The 120 V supply of a fireplace enters here, passes a fuse and a switch, and goes on to the heaters. The box sits in a water trough, above the highest water.

Datum: centre of the box's underside.
- Trough end wall at y +40 mm, with a 22.2 mm hole at x 0, 27 mm up, for a conduit gland that clamps box and wall together; nut 27 mm across flats.
- Two M4 threads in the rail below, at (-16, -23) and (36, -23).
- Inside: a three-way terminal strip 22 x 16.5 x 13 mm on two 2.2 mm tapping screws 8 mm apart, an M4 earth stud, and a fuse holder and switch hanging up to 32 mm from the lid, with spare lead.
- Out: a 7.2 mm mains cord toward +x, held by a snap-in grip (12.7 mm hole with 11.4 mm flats), and one earth wire toward -y through a 10 mm grommet hole.
- Room: x ±95, y down to -55, 150 mm high.
- 200 a year.

A metal box can be earthed, and galvanised sheet stands the damp without paint. I fold it from 1.2 mm sheet, laser cut, with the long walls running out to the corners. An upright slot 2.4 mm wide stays open at each corner, too narrow for a finger.

It measures 130 x 80 x 55 mm. The 80 mm width puts one long wall flat against the trough's end, so the gland clamps both sheets. The height leaves the 32 mm fuse holder clear above the 13 mm terminal strip, with room for looped leads.

All wall holes lie 27 mm up. There the gland's nut clears the floor by about 10 mm.

The end walls turn outward into 16 mm flanges with 2.8 mm pilot holes, so the lid's screws stay outside the wiring space. The two floor holes are 5.5 mm for M4, to take up scatter against the tapped rail. Terminal strip and earth stud have their own holes in the floor.

The model, in CadQuery:

```python
"""Junction box."""

import cadquery as cq

THIN = 1.2
MODULE = 508
BEARERS_X = [MODULE * (k - 1.5) for k in range(4)]
BEARER_PITCH = 60
HEATER_Y = 26
BOX_FLANGE = 16
STRIP_PITCH = 8
SMALL_GROMMET = (10, 7)
BUSH_Z = 27
BUSH_D = 12.7
BUSH_FLATS = 11.4
JUNCTION, JUNCTION_AT, EARTH_LEAD_X, JUNCTION_STUD = (130, 80, 55), (-815, -10), 48, (40, 15)
KNOCKOUT = 22.2
M4_CLEAR = 4.5
PILOT = 2.8


def open_box(length, width, height):
    """A folded box with a flange for the lid at each end."""
    x, y, bend = length / 2, (width - THIN) / 2, 2 * THIN  # bend is the outside radius
    ends = (
        cq.Workplane("XZ")
        .moveTo(0, 0)
        .lineTo(x - bend, 0)
        .tangentArcPoint((x, bend), relative=False)
        .lineTo(x, height - bend)
        .tangentArcPoint((x + THIN, height - THIN), relative=False)
        .lineTo(x + BOX_FLANGE, height - THIN)
        .lineTo(x + BOX_FLANGE, height)
        .lineTo(x + THIN, height)
        .tangentArcPoint((x - THIN, height - bend), relative=False)
        .lineTo(x - THIN, bend)
        .tangentArcPoint((x - bend, THIN), relative=False)
        .lineTo(0, THIN)
        .close()
        .extrude(width / 2 - 3 * THIN, both=True)
        .mirror("YZ", union=True)
    )
    sides = (
        cq.Workplane("XY")
        .box(length - 6 * THIN, width, height, centered=(True, True, False))
        .edges("|X and <Z")
        .fillet(bend)
        .faces("<X or >X or >Z")
        .shell(-THIN)
    )
    walls = (
        cq.Workplane("XY", origin=(0, 0, 3 * THIN))
        .pushPoints([(0, -y), (0, y)])
        .box(length, THIN, height - 3 * THIN, centered=(True, True, False))  # the long walls run out to the corners, 2.4 mm clear of the end walls' edges
    )
    screws = cq.Workplane("XY").pushPoints(lid_screws(length)).circle(PILOT / 2).extrude(2 * height)
    return ends.union(sides).union(walls).cut(screws)


def lid_screws(length):
    return [(s * (length + BOX_FLANGE + THIN) / 2, 0) for s in (-1, 1)]


def bush_hole(plane):
    return (
        plane.circle(BUSH_D / 2)
        .extrude(2 * THIN, both=True)
        .intersect(plane.box(BUSH_FLATS, BUSH_D, 4 * THIN, combine=False))
    )


STRIP_SCREWS = [(-STRIP_PITCH / 2, 0), (STRIP_PITCH / 2, 0)]
JUNCTION_BUSH = cq.Workplane("YZ", origin=(JUNCTION[0] / 2, 0, BUSH_Z))
JUNCTION_GLAND = cq.Workplane("XZ", origin=(0, JUNCTION[1] / 2, BUSH_Z))
JUNCTION_GROMMET = cq.Workplane("XZ", origin=(EARTH_LEAD_X, -JUNCTION[1] / 2, BUSH_Z))
JUNCTION_SCREWS = [(y - JUNCTION_AT[1], JUNCTION_AT[0] - BEARERS_X[0] + BEARER_PITCH / 2) for y in (-HEATER_Y, HEATER_Y)]

floor = cq.Workplane("XY")

result = (
    open_box(*JUNCTION)
    .cut(floor.pushPoints(JUNCTION_SCREWS).circle(M4_CLEAR / 2 + 0.5).extrude(THIN))
    .cut(floor.pushPoints(STRIP_SCREWS).circle(0.85).extrude(THIN))
    .cut(floor.pushPoints([JUNCTION_STUD]).circle(2).extrude(THIN))
    .cut(bush_hole(JUNCTION_BUSH))
    .cut(JUNCTION_GLAND.circle(KNOCKOUT / 2).extrude(2 * THIN, both=True))
    .cut(JUNCTION_GROMMET.circle(SMALL_GROMMET[0] / 2).extrude(2 * THIN, both=True))
)
```
